A small robot's side wall is an aluminium angle whose leg hangs below the floor plate. This part packs the gap between them at three places along each wall.

- The gap between leg and floor is 6 mm.
- The leg is 38 mm wide, measured from the wall's inner face to its free edge.
- Two M3 screws pass through leg, packing and floor, 11 and 29 mm from the wall's face.
- At the wall's ends, the frame stops 5 mm beyond the screw line. On the other side a screw tip, 3 mm thick, hangs into the gap 8 mm from the line and 35.5 mm from the wall.
- Each of the wall's two wheels pushes up with 58 N, and the joint must not settle.
- Six are needed a year, for dry use.

The packing must be solid and exactly as thick as the gap, so I saw it from 6 mm flat bar in 6061-T6. Plastic would creep under the screws and let the wall settle.

The bar is 10 mm wide. Centred on the screw line, it ends flush with the frame and stays 1.5 mm clear of the hanging screw tip. Each 3.4 mm hole keeps 3.3 mm of metal on both sides.

At 36 mm long it reaches the leg's free edge and stops 2 mm short of the wall. The holes are 18 mm apart and lie evenly about the middle, so the strip fits either way round and either way up. It needs only sawing, two drilled holes and tumbling to take off the burrs.

The part in CadQuery (millimetres):

```python
"""Edge strip."""

import cadquery as cq

CLEARANCE = 30
M3_CLEAR = 3.4
FLOOR_T, FLOOR_Z = 2, 40  # its top face
UNDER_FLOOR = FLOOR_Z - FLOOR_T
OUTER_T = 2
STRIP_L, STRIP_W, STRIP_T = 36, 10, UNDER_FLOOR - CLEARANCE - OUTER_T
STRIP_PITCH = 18

strip = (
    cq.Workplane("XY")
    .box(STRIP_W, STRIP_L, STRIP_T, centered=(True, True, False))
    .faces(">Z")
    .workplane(origin=(0, 0, STRIP_T))
    .pushPoints([(0, -STRIP_PITCH / 2), (0, STRIP_PITCH / 2)])
    .hole(M3_CLEAR)
)

result = strip
```
